A robot's hollow cross beam is open at the upper rear, and this cover closes it over a motor and cables. It stands between two side plates 500 mm apart and should finish flush with their edges, which lie 1.5 mm outside the beam's seats and turn the rear top corner at 37 mm radius. The beam offers a level seat on top and an upright one at the bottom of the rear. From the corner where those two planes would meet, M3 threads lie 44.5 mm forward on the top and 107 mm down on the rear, at -150, 0 and 150 mm along. From the same corner the top seat runs 60.5 mm forward, to a step as high as the side plates' edges, and the beam's underside lies 119.5 mm down. A drag chain lies over the front of the top seat, back to 48.5 mm from the corner. The motor ends 3.5 mm inside the rear seat. It comes off for service; 300 a year.

Flush with the side plates means 1.5 mm thick on these seats, and steel at that thickness stays stiff over a 500 mm length where aluminium would dent sooner. So it is DC01, cut by laser and rolled once to the 37 mm outer radius. The curve stiffens the sheet lengthways, so it needs no ribs, which the motor's 3.5 mm would hardly allow.

It is 499 mm long, half a millimetre short at each end, so it drops in between the plates after coating. The rear face is 121 mm high and the top reaches 61.5 mm forward.

Six plain 3.4 mm holes take M3 screws, three on top and three behind, and a fitter can draw the cover off to the rear without touching the side plates. The outer edges are broken before powder coating, because this is where hands go.

CAD program (build123d, mm):

```python
"""Beam cover. The origin is midway along, where the planes of its outer faces would meet: 1.5 behind and 1.5 above the corner of the beam's seats. y points to the rear, z up."""

from build123d import *

SHEET_T = 1.5
COLUMN_REAR = 290
BEAM_LOW = 398
BEAM_TOP = 519
BEAM_ROUND = 37
BACK_SCREW_X, BACK_LAP, BACK_SCREW_Y, BACK_SCREW_Z = (-150, 0, 150), 228, 244, 410.5
AXIS_L = 500
CLEAR = {3: 3.4, 4: 4.5, 5: 5.5, 8: 9}
UP = (0, 0, 1)
RIGHT = (1, 0, 0)
REAR = (0, 1, 0)
CUT = Mode.SUBTRACT
BELOW = (Align.CENTER, Align.CENTER, Align.MAX)


def span(size, middle=0):
    return middle - size / 2, middle + size / 2


def seat(point, way=UP):
    """The place of a screw or hole at point, whose head or mouth looks along way."""
    return Plane(origin=point, z_dir=way).location


def holes(points, way, *steps):
    """Holes of (diameter, depth) steps, whose mouths look along way."""
    with Locations(*[seat(p, way) for p in points]):
        for d, depth in steps:
            Cylinder(d / 2, depth, align=BELOW, mode=CUT)


def outline(*points):
    """A face through corners (x, y) or (x, y, radius)."""
    with BuildSketch() as sketch:
        add(Face(Wire.make_polygon([p[:2] for p in points])))
        for x, y, r in (p for p in points if len(p) == 3):
            fillet(sketch.vertices().sort_by_distance((x, y, 0))[0], r)
    face = sketch.face()
    return face if face.normal_at().Z > 0 else -face


def folded(t, *points):
    """The section of a sheet whose outside follows the points, turning left at each (x, y, inner radius)."""
    line = [Vector(p[:2]) for p in points]
    normals = [Vector(0, 0, 1).cross((b - a).normalized()) for a, b in zip(line, line[1:])]
    inner = [p + (m + n) * t / (1 + m.dot(n)) for p, m, n in zip(line, normals[:1] + normals, normals + normals[-1:])]
    return outline(*[(*p[:2], *(r + t for r in p[2:])) for p in points], *[(q.X, q.Y, *p[2:]) for q, p in zip(inner, points)][::-1])


def prism(face, axis, ends, mode=Mode.ADD):
    """Extrudes a face between two ends of an axis; the face lies in (y, z), (x, z) or (x, y)."""
    plane, way = {"x": (Plane.YZ.offset(ends[0]), RIGHT), "y": (Plane.XZ.offset(-ends[0]), REAR), "z": (Plane.XY.offset(ends[0]), UP)}[axis]
    extrude(plane * face, ends[1] - ends[0], dir=way, mode=mode)


with BuildPart() as cover:
    prism(folded(SHEET_T, (0, BEAM_LOW - BEAM_TOP), (0, 0, BEAM_ROUND - SHEET_T), (BACK_LAP + 0.5 - COLUMN_REAR, 0)), "x", span(AXIS_L - 1))
    holes([(x, BACK_SCREW_Y - COLUMN_REAR, 0) for x in BACK_SCREW_X], UP, (CLEAR[3], SHEET_T))
    holes([(x, 0, BACK_SCREW_Z - BEAM_TOP) for x in BACK_SCREW_X], REAR, (CLEAR[3], SHEET_T))

result = cover.part
```
